- One of three beams under the thin lid of a walking carrier's equipment box. Together they carry a 50 kg payload that is screwed down through the lid.
- Datum: the lid's underside, at the box's centre line.
- The side walls' inner faces are 160 mm to each side. Each has a 5.5 mm hole for an M4 screw, 18.5 mm below the datum.
- The lid has a row of 5.5 mm holes above the beam, at 0, 40, 80, 120 and 147 mm to each side.
- The payload's M5 screws come down at 120 mm to each side. Nobody can hold a nut inside the closed box.
- Load: 163 N a beam, doubled by shocks, at worst in mid-span.
- Dry and dusty; 90 a year.

The beam spans 320 mm between the walls, and at worst bends under 327 x 320/4 = 26 N m. A flat strip would sag, so 1.5 mm sheet is folded into a channel, 40 mm wide and 20 mm deep, open below. At the hole in mid-span its section modulus is about 300 mm³, which gives 86 MPa, under half the yield of 5052-H32.

The ends fold down into tabs, 32 mm wide and 27 mm deep, that lie against the walls. Each has a clinch nut for the M4 wall screw. The side flanges stop 4.5 mm short of the ends, so the folds do not meet.

Two M5 clinch nuts, 120 mm to each side, take the payload's screws from above with the box closed. The other holes repeat the lid's row and keep it open. The blank is laser-cut and all bends go the same way.

The model, in OpenSCAD:

```openscad
// Lid bearer. Lies against the lid, from side wall to side wall, and takes the payload's screws

$fn = 96;
eps = 0.01;

RAIL = 30;
INNER_Y = 145;
BOX_T = 1.5;
BOX_H = 173;
BOX_Y = INNER_Y + RAIL / 2 + BOX_T;
GRID = 40;
HOLE_D = 5.5;
HOLE_TOP = BOX_H - 20;
EDGE_HOLE_Y = 147;
COLUMNS_Y = [-EDGE_HOLE_Y, for (k = [-3:3]) GRID * k, EDGE_HOLE_Y];
BEARER_W = 40;
BEARER_H = 20;
BEARER_T = 1.5;
BEARER_TAB = [32, 27];
BEARER_NUT_Y = 3 * GRID;
CLINCH_M4 = 5.4;  // shank
CLINCH_M5 = 6.4;
BEARER_Y = BOX_Y - BOX_T;
BEARER_SCREW = BOX_H - BOX_T - HOLE_TOP;
BEARER_HOLES = [for (y = COLUMNS_Y) [0, y, abs(y) == BEARER_NUT_Y ? CLINCH_M5 : HOLE_D]];

// A rectangle hanging from the x axis, with its top corners rounded.
module outline(width, height, r) {
    hull() {
        for (side = [-1, 1])
            translate([side * (width / 2 - r), -r])
                circle(r);
        translate([-width / 2, -height])
            square([width, height - r]);
    }
}

// A sheet with both edges folded down; its top lies on the x axis.
module channel(width, height, t) {
    difference() {
        outline(width, height, 2 * t);
        translate([0, -t])
            outline(width - 2 * t, height - t + eps, t);
    }
}

difference() {
    union() {
        rotate([90, 0, 0])
            linear_extrude(2 * (BEARER_Y - 3 * BEARER_T), center = true)
                channel(BEARER_W, BEARER_H, BEARER_T);
        rotate([90, 0, 90])
            linear_extrude(BEARER_TAB[0], center = true)
                channel(2 * BEARER_Y, BEARER_TAB[1], BEARER_T);
    }
    for (h = BEARER_HOLES)
        translate([h[0], h[1], -BEARER_T - eps])
            cylinder(d = h[2], h = BEARER_T + 2 * eps);
    translate([0, 0, -BEARER_SCREW])
        rotate([90, 0, 0])
            cylinder(d = CLINCH_M4, h = 2 * (BEARER_Y + eps), center = true);
}
```
